The upper of a toy biped's left foot, holding the servo that tilts the ankle sideways. Coordinates: x outward from the ankle axis, y to the rear, z up from the floor. The axis runs along y at z 24.2.

- Servo: x -8.5 to 26.5, 9.75 mm above and below the axis, y -13 to 10.2, with a hump on its gear cover to y 12.7. Its plug and lead hang about 15.5 mm below the axis, and the lead comes up round the nose, between the gear cover and the rear ear. The servo comes in from above and swings ±25 degrees.
- Rear: its hub's wedge key, 9 mm wide, y 14.8 to 16.4, leads in downward; an M2 screw follows from behind.
- Front: a 6.8 mm bush with an 8 mm flange, 0.9 thick, flush at y -19.2, fitted from ahead with its screw.
- Sole: meets the shoe at z 4.5, x -13 to 48.5, y -51 to 43, corners rounded 13 to 30 mm. Under the servo it is hollow, with its floor at z 2.8. Four 2 mm screws from below, at (-3, -34), (27, -31), (25, 23), (-4, 25), come through the sole at z 6.
- Load: 1.1 kg on one foot; 1.5 N m about the axis.

30,000 a year, visible, often kicked.

The sole gives the outline; from there a dome rises to z 22.8. Its walls are 1.8 mm at the rim and on top, but thin to about 1.2 mm on the slopes over the toe and heel. ABS suits a visible moulded shell that gets kicked.

The servo sits in a well through the dome. At 25 degrees its tail corner drops to 24.2 - 26.5 sin 25° - 9.75 cos 25°, about z 4.2 and 1.4 mm above the floor of the hollow sole, so the well has no bottom and the sole closes it. On the inner side the wall is cut down to z 17, because the servo's nose swings out past it.

Two ears, 4.4 mm thick at the axis, rise to z 33.3 and hold the servo front and rear. The rear one has a groove, open at the top, in which the key wedges without play. The front one has a 7.0 mm bore for the bush. Channels through the dome let screws and bush go in from both ends.

Inside, the corner between well and dome is rounded 0.9 mm, half the wall, as the ears' load passes there.

CAD program (CadQuery, mm):

```python
"""Left shoe."""

import math
import cadquery as cq

HIP_Z = 200
SPLAY = 5.8
THIGH = 56
THIGH_LEAN = -4
SHIN = 55
SHIN_LEAN = -6
DRAFT = 0.6
HALF = 9.75
BACK = -13
TOP = 10.2
MID = (BACK + TOP) / 2
END_PLAY = 0.1
TIGHT = 0.02
YOKE_REACH = 20.5
YOKE_HALF = 10
YOKE_IN = 14.8
YOKE_OUT = 19.2
HUB_D = 12
HUB_KEY_END = 8
KEY_W = 9
KEY_H = 1.6
CAP_RING = 8.2
BUSH_D = 6.8
BUSH_FLANGE = (8, 0.9)
CAP_WELL = (5.6, 1.4)
FIT = 0.1
TURNING = 0.2
PILOT = 1.6
CLEAR = 2.2
BOSS = 4.8
PLATE_T = 2.75
DROP = HALF + PLATE_T + YOKE_REACH
SOLE_TOP = 4.5
SHOE_WALL = 1.8
SHOE = [(SOLE_TOP, -13, 48.5, -51, 43, 16, 30, 26, 13), (9.5, -12.9, 47.7, -49.9, 41.8, 16, 30, 26, 13),
        (13.4, -12.7, 45.5, -46.2, 38.6, 15, 29, 25, 12.5), (17.2, -12.4, 41.8, -39.8, 33.6, 13, 26, 23, 11.5),
        (20.4, -11.6, 37, -31.4, 27.4, 10, 21, 18, 9.5), (22.8, -10, 31.8, -21, 20.5, 6, 11, 10, 6)]
WELL, WELL_R, WELL_FOOT, WELL_SILL, EAR_R = (-11, 30), 1, 9, 17, 9.1
COVE_SECTIONS, COVE_SUNK = 60, 0.08  # the rounding under the dome, and how far its edges lie in the walls
SOLE_SCREWS = [(-3, -34), (27, -31), (25, 23), (-4, 25)]
SOLE_BOSS_TOP = 6
SHELL = 1.8


def plate(x0, x1, y0, y1, r=0):
    sketch = cq.Sketch().push([((x0 + x1) / 2, (y0 + y1) / 2)]).rect(abs(x1 - x0), abs(y1 - y0)).reset()
    return sketch.vertices().fillet(r).reset() if r else sketch


def discs(d, spots=((0, 0),)):
    return cq.Sketch().push(list(spots)).circle(d / 2).reset()


def outline(points, radii=()):
    """A polygon, with a radius for each corner."""
    sketch = cq.Sketch().polygon([*points, points[0]]).reset()
    for point, radius in zip(points, radii):
        if radius:
            sketch = sketch.vertices(cq.NearestToPointSelector((*point, 0))).fillet(radius).reset()
    return sketch


def both(points):
    """A half outline and its mirror image in X."""
    return [*points, *[(-x, y) for x, y in reversed(points)]]


def polar(r, degrees):
    return r * math.cos(math.radians(degrees)), r * math.sin(math.radians(degrees))


def pad(sketch, start, end, draft=0, on="XY"):
    """Extrudes a sketch from one level of a plane to another, narrowing by the draft."""
    return cq.Workplane(on).workplane(offset=start).placeSketch(sketch).extrude(end - start, taper=draft)


def pilots(spots, start, end):
    """Cored holes for 2 mm tapping screws."""
    return pad(discs(PILOT, spots), start, end, DRAFT)


def lean(depth, draft=DRAFT):
    """What the draft takes from a wall of this depth."""
    return abs(depth) * math.tan(math.radians(draft))


FRONT = "XZ"  # sketches in x and z; levels count forward


def key_half(x):
    """A hub's key is a wedge, with the draft of the groove that it slides into."""
    return KEY_W / 2 + x * lean(1)


def hub_groove():
    """The way that a hub's key slides in along X, until it wedges on both flanks."""
    back, mouth, floor = -(HUB_D + FIT) / 2, YOKE_HALF + 1, YOKE_IN + KEY_H
    sides = [(x, key_half(x) + play) for x, play in ((back - 1, -TIGHT / 2), (HUB_KEY_END - 1, -TIGHT / 2), (mouth, 0.6))]
    wedge = pad(outline([*sides, *[(x, -y) for x, y in reversed(sides)]]), YOKE_IN - 0.5, floor + 0.5)
    room = pad(discs(-2 * back), 0, floor + 2).union(pad(plate(0, mouth + 1, -mouth, mouth), 0, floor + 2))
    under = (
        cq.Workplane("XZ")
        .polyline([(back - 1, 0), (mouth + 1, 0), (mouth + 1, floor + lean(mouth + 1 - back)), (back - 1, floor - lean(1))])
        .close()
        .extrude(2 * mouth, both=True)
    )
    return wedge.intersect(room).intersect(under)


KNEE_AT = polar(THIGH, THIGH_LEAN)
ANKLE_AT = tuple(a + b for a, b in zip(KNEE_AT, polar(SHIN, SHIN_LEAN)))
ANKLE_Z = HIP_Z - (2 * DROP + ANKLE_AT[0]) * math.cos(math.radians(SPLAY)) + MID * math.sin(math.radians(SPLAY))


def foot_outline(row, inset, run):
    """run: how far the outer side, toe and heel move in, where the dome is flat."""
    _, inner, outer, toe, heel, *radii = row
    inner, outer, toe, heel = inner + inset, outer - run, toe + run, heel - run
    return outline([(inner, toe), (outer, toe), (outer, heel), (inner, heel)], [r - inset for r in radii])


def shoe_dome(inset=0.0):
    """The wall is taken from the sides low down, and from the height near the top."""
    last = len(SHOE) - 1
    wires = []
    for k, row in enumerate(SHOE):
        foot = foot_outline(row, inset, inset * (1 - 0.6 * k / last)).faces().val()
        wires.append(foot.outerWire().moved(cq.Location((0, 0, row[0] - inset * (k / last) ** 1.3))))
    return cq.Workplane(obj=cq.Solid.makeLoft(wires))


def well_outline():
    """The outside of the walls round the ankle servo."""
    return plate(WELL[0] - 4, WELL[1] + SHELL, -YOKE_IN - SHELL, YOKE_IN + SHELL, WELL_R + SHELL)


def well_cove():
    """Rounds the inside corner between the well's walls and the dome with half the wall; it is lofted along their seam."""
    dome, r = shoe_dome(SHOE_WALL), SHOE_WALL / 2
    well = pad(well_outline(), SHOE[-1][0], WELL_FOOT - 2 * r, DRAFT)
    skins = [body.shells().val() for body in (well, dome)]

    def on_seam(edge):
        spot = cq.Vertex.makeVertex(*edge.positionAt(0.5).toTuple())
        return spot.Z > WELL_FOOT and all(skin.distance(spot) < 0.01 for skin in skins)

    def normal(body, at):
        spot = cq.Vertex.makeVertex(*at.toTuple())
        return min(body.faces().vals(), key=lambda face: face.distance(spot)).normalAt(at)

    seam = cq.Wire.assembleEdges([edge for edge in dome.cut(well).edges().vals() if on_seam(edge)])
    sections = []
    for k in range(COVE_SECTIONS + 1):
        at = seam.positionAt(k / COVE_SECTIONS)
        off_well, off_dome = normal(well, at), normal(dome, at) * -1
        middle = (off_well + off_dome).normalized()
        centre = at + middle * ((r - COVE_SUNK) / middle.dot(off_well))
        start, crown, end = [centre - way * r for way in (off_well, middle, off_dome)]
        arc = cq.Edge.makeThreePointArc(start, crown, end)
        back = [end, end - off_dome * (r / 3), at - middle * (r / 2), start - off_well * (r / 3), start]
        sections.append(cq.Wire.assembleEdges([arc, *cq.Wire.makePolygon(back).Edges()]))
    below = cq.Workplane("XY").box(200, 200, WELL_FOOT, centered=(True, True, False))
    return cq.Workplane(obj=cq.Solid.makeLoft(sections)).cut(below)


def make_shoe():
    top = SHOE[-1][0]
    root, crest = top - 2.4, ANKLE_Z + EAR_R
    axis = [(0, ANKLE_Z)]

    ears = pad(outline(both([(EAR_R + 0.2, root), (EAR_R, crest)]), [0, EAR_R - 0.1, EAR_R - 0.1, 0]),
               -YOKE_OUT - 1, YOKE_OUT + 1, on=FRONT)
    ears = ears.intersect(pad(plate(-2 * EAR_R, 2 * EAR_R, -YOKE_OUT - 0.05, YOKE_OUT + 0.05), root, crest + 1, DRAFT))

    inside = (
        pad(well_outline(), top, WELL_FOOT, DRAFT)
        .union(pad(discs(BOSS + 0.2, SOLE_SCREWS), top, SOLE_BOSS_TOP, DRAFT))
        .union(pad(discs(CAP_RING + 3.6, axis), -40, 40, on=FRONT))
        .union(pad(discs(HUB_D + 2.6, axis), -YOKE_IN, -YOKE_IN - KEY_H - 1.2, on=FRONT))  # backs the hub's groove
        .cut(pilots(SOLE_SCREWS, SOLE_BOSS_TOP, top))
        .intersect(shoe_dome(SHOE_WALL / 2))
    )

    wide = YOKE_IN + lean(EAR_R + 1)
    groove = hub_groove().val().moved(cq.Location(cq.Plane((0, 0, ANKLE_Z), (0, 0, 1), (0, 1, 0))))
    return (
        shoe_dome()
        .cut(shoe_dome(SHOE_WALL))
        .union(inside)
        .union(well_cove())
        .union(ears)
        .cut(pad(plate(WELL[0] - 0.2, WELL[1], -wide, wide, WELL_R), ANKLE_Z + EAR_R + 1, WELL_FOOT - 1, DRAFT))
        .cut(pad(plate(WELL[0] - 5, 0, 1 - wide, wide - 1), ANKLE_Z, WELL_SILL, 3))
        .cut(cq.Workplane(obj=groove))
        .cut(pad(discs(BUSH_D + TURNING, axis), YOKE_IN - 1, YOKE_OUT, on=FRONT))
        .cut(pad(discs(CAP_RING + 0.6, axis), YOKE_OUT - BUSH_FLANGE[1] - END_PLAY, 45, on=FRONT))
        .cut(pad(discs(CLEAR, axis), 1 - YOKE_IN, -YOKE_OUT, on=FRONT))
        .cut(pad(discs(CAP_WELL[0], axis), CAP_WELL[1] - YOKE_OUT, -45, on=FRONT))
    )


result = make_shoe()
```
